- Bearing and floor for the four number rings of a pipette's counter. Heights in mm from the floor that the rings stand on.
- Body round it: bore 17.8 just below the floor, 18.1 at -10.7. A shoulder at 0 narrows it to 17.35. Two opposed windows, 4.5 wide, run from -10.95 to -7.35.
- Rings: three, each 6.8 high with an 11.75 bore, must all turn with the same play. A fourth stands on them; its bore ends at 23.2. A spring presses the stack down with up to 4.3 N.
- Through the middle slide a spindle, 9.2 across, and a 9.25 piston that reaches up to 2.5.
- Below, a seal spring stands at -16.8: 14.6 outside, 26 long when free, 0.87 N/mm. It needs about 9 N.
- Fitted through the thread below, 17.9 inside. It must stay in when that spring is taken out for washing.
- Make 100,000 a year.

Two springs press on this part from opposite sides, and one of them is sometimes missing.

In use the seal spring wins. The floor is 1.5 mm thick, which leaves the spring 15.3 mm and gives 10.7 x 0.87 = 9.3 N. Less the rings' 4.3 N, 5 N holds the 17.75 mm flange against the body's shoulder. During washing, two arms take over. Their barbs, 18.95 mm across, stand 0.25 mm above the windows' lower edges. In the thread each bends by about 0.5 mm over 7.7 mm; at 1.1 mm thick that is a strain of roughly 1.4%, which acetal bears.

The tube is 11.6 mm across and has no draft, so all rings have the same play. Two mould slides form it, and their seams lie on flats 0.08 mm deep, clear of the rings. It ends at 22.8 mm, 0.4 mm short of the fourth ring's web. Its bore is 9.5 mm at the waist and widens to both ends, so two cores can draw; spindle and piston pass freely.

The model, in build123d:

```python
"""Retainer."""

from math import radians, tan
from build123d import *

DRAFT = 0.55
GATE_FLAT = 0.6
RING_FLOOR = 31.5
RETAINER_D, RETAINER_FLANGE, RETAINER_FLOOR, TUBE_D, TUBE_BORE, TUBE_LENGTH = 17.8, 3, 1.5, 11.6, 9.5, 22.8
RETAINER_ARM, RETAINER_CATCH = 4, 20.8


def taper(length):
    """What draft adds to a diameter over this length."""
    return 2 * length * tan(radians(DRAFT))


def turned(*outline, mode=Mode.ADD):
    """Revolves an outline about the axis; a corner is (diameter, z) or (diameter, z, radius)."""
    face = Face(Wire.make_polygon([(d / 2, 0, z) for d, z, *_ in outline]))
    for d, z, radius in (corner for corner in outline if len(corner) == 3):
        face = face.fillet_2d(radius, [face.vertices().sort_by_distance((d / 2, 0, z))[0]])
    revolve(face, Axis.Z, mode=mode)


def block(x, y, z, mode=Mode.ADD):
    with Locations((min(x), min(y), min(z))):
        Box(abs(x[1] - x[0]), abs(y[1] - y[0]), abs(z[1] - z[0]), align=Align.MIN, mode=mode)


def gate_flat(d, parting, end):
    """A flat at +X, in which the gate's vestige stands clear of the bore round it."""
    x = d / 2 - GATE_FLAT
    side = Face(Wire.make_polygon([(x, 0, parting), (x - taper(abs(end - parting)) / 2, 0, end), (d, 0, end), (d, 0, parting)]))
    extrude(side, amount=d, both=True, mode=Mode.SUBTRACT)


rim, skirt, under, foot, waist = RETAINER_D - 0.05, -RETAINER_FLANGE, -RETAINER_FLOOR, RETAINER_CATCH - RING_FLOOR, TUBE_LENGTH / 2
with BuildPart() as retainer:
    turned((15.7, foot), (rim + 1.2, foot), (rim + 1.2, foot + 0.6), (rim + 0.2, foot + 3), (rim, under), (15.5, under))  # two barbed arms
    with BuildSketch(Plane.XY.offset(foot)):
        Rectangle(RETAINER_ARM, 20)
    extrude(amount=-foot, taper=-3.5, mode=Mode.INTERSECT)
    turned((15.1, skirt), (rim + 0.06, skirt), (rim, 0), (TUBE_D, 0), (TUBE_D, TUBE_LENGTH - 0.4), (TUBE_D - 0.5, TUBE_LENGTH), (TUBE_BORE + taper(waist), TUBE_LENGTH),
           (TUBE_BORE, waist), (TUBE_BORE + taper(waist), -0.5), (TUBE_BORE + 1.5, under), (15, under))
    for side in (1, -1):  # the tube has no draft, so that all rings have the same play; its seams lie on these flats
        block((-2, 2), (side * (TUBE_D / 2 - 0.08), side * 7), (0, TUBE_LENGTH), Mode.SUBTRACT)
    gate_flat(RETAINER_D, skirt, 0)

result = retainer.part
```
